Each corner post of a robot's upper frame needs a head for the conveyor deck to be bolted to. The deck lifts off for service, so the joint must be reusable and reached from above.

Take the post's axis as datum, with y outward. The post is a 40 mm square steel tube with a 3 mm wall, cut to whatever length suits you. On top lies the foot of the deck's rail, 4 mm thick and 48 deep, from y = −10 to 38. Its upright web stands at y = −10 to −6. The foot has 9 mm holes for M8 screws at x = ±33, y = 27.

With a full crate at one end of the deck, a corner carries about 1,500 N down. Four corners must lie level and match the rail's holes after the frame is welded. We need 600 a year.

The rail's screws lie outside the tube, so the head is a plate that overhangs it: 90 × 60 mm, laser-cut from S235 and welded on. It sits off-centre. On the inner side it passes the tube by 2 mm, enough for a weld, and on the outer side by 18 mm, to carry the threads.

The rail's web comes down between the tube's walls, so the 1,500 N doesn't bend the overhang.

The plate is 8 mm thick. That gives the M8 screws one diameter of thread, and an M8 × 12 through the 4 mm foot ends flush below. No nuts have to be held under the deck.

The two threads are made through a jig once the frame is welded, because welding would move them. The corners are rounded to 5 mm.

The model, in CadQuery:

```python
"""Post head."""

import cadquery as cq

TUBE = 40
POST_Y = 365
FOOT_T = 8
HEAD_L = 90
HEAD_W = 60
HEAD_PITCH = 66
HEAD_SCREW_Y = 392
SIDES = (1, -1)


result = (
    cq.Workplane("XY")
    .center(0, (HEAD_W - TUBE) / 2 - 2)
    .rect(HEAD_L, HEAD_W)
    .extrude(FOOT_T)
    .edges("|Z")
    .fillet(5)
    .cut(
        cq.Workplane("XY")
        .pushPoints([(s * HEAD_PITCH / 2, HEAD_SCREW_Y - POST_Y) for s in SIDES])
        .circle(8 / 2)
        .extrude(FOOT_T)
    )
)
```
